- One of two equal brackets that hold a splash guard and a spray bar over a roller brush.
- Datum: the brush's axis; "ahead" and "up" in mm. The brush is 140 in diameter; stay 8 clear of it.
- Behind: an upright post offers a flat side face with two M5 threads, 89.5 behind the axis, 46 and 80 up. The face looks left, and lies 17 to the right of the upright plane through the guard's and the clip's screws.
- Above: the guard's 1.2 mm sheet. Its underside is 123 up over the axis and rises 14 degrees to the front. An M5 screw comes through it 13 behind the axis, and an M4 stud 44 ahead.
- In front: a 20 mm water pipe, parallel to the brush, 105 ahead and 55 up. Its clip has two M4 screws, 42 apart, above and below the pipe.
- A hand may press with 100 N on the guard's front edge, 81 ahead. The guard is 1260 long, and the two brackets stand 356 apart, evenly about its middle.
- Wet; 400 a year.

Three neighbours have to be joined round a brush, all in nearly one upright plane. That suits a flat web with folded edges: 3 mm 5052 sheet, laser-cut, bent three times and anodised.

The web stands on edge, where it is stiffest. From the post it rises and arches forward over the brush, 28 mm deep under the guard. At the post it is 23.5 mm wide. The hand's 100 N acts 170 mm ahead of the screws. It loads a strap most from the guard's nearer end, 452 mm outside the strap: with up to 100 × 808 / 356 = 227 N. Then 39 N m on a section modulus of about 240 mm³, that of the 23.5 mm width less a screw hole, gives 161 MPa, five sixths of yield. The web is wider than that at the upper screw, so it holds, but without much to spare. The nearest corner clears the bristles by about 12 mm.

One fold makes a 34 mm wide shelf, sloped to lie flat under the guard, with a hole for a press-in M5 nut and one for the stud. Another makes the front leg, leaning back 19 degrees behind the pipe. The third adds a 14 mm lip that turns this leg into a channel. Two holes, 42 mm apart, take M4 press-in nuts for the clip.

The part in CadQuery (millimetres):

```python
"""Guard strap. A web that arches over the brush from its post, with a flange under the guard, and a channel in front that holds the spray bar.

x points aft and z up. The brush's axis lies at x = -281, z = 70, and y = 0 is the middle of the strap's width.
"""

import math
import cadquery as cq

SIDES = -1, 1
Y = (0, 1, 0)
FRAME_T = 3
SKIN_T = 1.5
GUARD_T = 1.2
CLEAR = {3: 3.4, 4: 4.5, 5: 5.5, 6: 6.6, 8: 8.4}
CLINCH = {4: (5.4, 7.9, 2), 5: (6.4, 8.7, 2), 6: (8.7, 11, 4)}  # hole, body, height
PIPE_D = 20
BAR_X = -386
BAR_Z = 125
BRUSH_Z = 70
BEAM_X = -204
BEAM_H = 50
BEAM_FLANGE = 20
BEAM_HIGH = BRUSH_Z + BEAM_H / 2
BACK_X = BEAM_X + BEAM_FLANGE + SKIN_T
GUARD_REAR = -178
GUARD_KNEE_Z = 169
GUARD_TILT = 14
GUARD_SCREW_X, GUARD_STUD_X = -268, -325
STRAP_W = 34
STRAP_LEAN = 19
STRAP_LIP = 14
SADDLE_HOLES = 42
POST, POST_SCREWS = (15, 8, 65), (21, 55)
POST_X = BEAM_X + BEAM_FLANGE - POST[0] / 2


def across(y):
    """The upright plane at y, drawn in x and z; its normal is -y."""
    return cq.Workplane("XZ", origin=(0, y, 0))


def outline(points):
    """A polygon; a third number rounds that corner."""
    corners = [p[:2] for p in points]
    sketch = cq.Sketch().polygon([*corners, corners[0]])
    for x, y, r in [p for p in points if len(p) > 2]:
        sketch = sketch.reset().vertices(cq.selectors.NearestToPointSelector((x, y, 0))).fillet(r)
    return sketch.reset()


GUARD_SLOPE = math.tan(math.radians(GUARD_TILT))
GUARD_UP = (math.sin(math.radians(GUARD_TILT)), 0, math.cos(math.radians(GUARD_TILT)))
LEG_UP = (math.sin(math.radians(STRAP_LEAN)), 0, math.cos(math.radians(STRAP_LEAN)))
LEG_OUT = (-LEG_UP[2], 0, LEG_UP[0])
LEG = cq.Plane(cq.Vector(BAR_X, 0, BAR_Z) - cq.Vector(LEG_OUT) * (PIPE_D / 2), (0, -1, 0), LEG_OUT)


def guard_top(x):
    return GUARD_KNEE_Z + (GUARD_REAR - x) * GUARD_SLOPE


def guard_under(x):
    return guard_top(x) - GUARD_T / GUARD_UP[2]


def on_guard(x, y):
    return cq.Workplane(cq.Plane((x, y, guard_top(x)), Y, GUARD_UP))


def on_leg(s, depth):
    return (LEG.origin.x + s * LEG_UP[0] - depth * LEG_OUT[0], LEG.origin.z + s * LEG_UP[2] - depth * LEG_OUT[2])


def under(x, depth):
    return (x, guard_under(x) - depth / GUARD_UP[2])


leg_from, leg_to, shelf_from, shelf_to, half, root = -SADDLE_HOLES / 2 - 8, 72, -333, -215, STRAP_W / 2, 2 * FRAME_T + 2
front, rear, foot = BEAM_X - 2, BACK_X, BEAM_HIGH + 5
inner = half - FRAME_T
web = [on_leg(leg_from, root), on_leg(leg_from, STRAP_LIP), (*on_leg(45, STRAP_LIP), 10), (*under(-290, 28), 30), (*under(front, 28), 15), (front, foot, 4), (rear, foot, 4),
       (*under(rear, root), 4), under(shelf_from - root * GUARD_UP[0], root), on_leg(leg_to, root)]
channel = [(half, -STRAP_LIP), (half, 0, 2 * FRAME_T), (-half, 0, 2 * FRAME_T), (-half, -root),
           (-inner, -root), (-inner, -FRAME_T, FRAME_T), (inner, -FRAME_T, FRAME_T), (inner, -STRAP_LIP)]
flange = [(half, -root), (half, 0, 2 * FRAME_T), (-half, 0), (-half, -FRAME_T), (inner, -FRAME_T, FRAME_T), (inner, -root)]

strap = across(half).placeSketch(outline(web)).extrude(FRAME_T)
leg = cq.Plane(LEG.toWorldCoords((0, leg_to, 0)), LEG.xDir, LEG.yDir * -1)
strap = strap.union(cq.Workplane(leg).placeSketch(outline(channel)).extrude(leg_to - leg_from))
shelf = cq.Plane((shelf_from, 0, guard_under(shelf_from)), Y, (GUARD_UP[2], 0, -GUARD_UP[0]))
strap = strap.union(cq.Workplane(shelf).placeSketch(outline(flange)).extrude((shelf_to - shelf_from) / GUARD_UP[2]))

strap = (
    strap
    .cut(cq.Workplane(LEG).pushPoints([(0, k * SADDLE_HOLES / 2) for k in SIDES]).circle(CLINCH[4][0] / 2).extrude(-FRAME_T))
    .cut(cq.Workplane(LEG).center(0, 62).circle(7 / 2).extrude(-FRAME_T))
    .cut(across(half).pushPoints([(POST_X, BEAM_HIGH + z) for z in POST_SCREWS]).circle(CLEAR[5] / 2).extrude(FRAME_T))
    .cut(on_guard(GUARD_SCREW_X, 0).circle(CLINCH[5][0] / 2).extrude(-2 * FRAME_T))
    .cut(on_guard(GUARD_STUD_X, 0).circle(2.5).extrude(-2 * FRAME_T))
)

result = strap
```
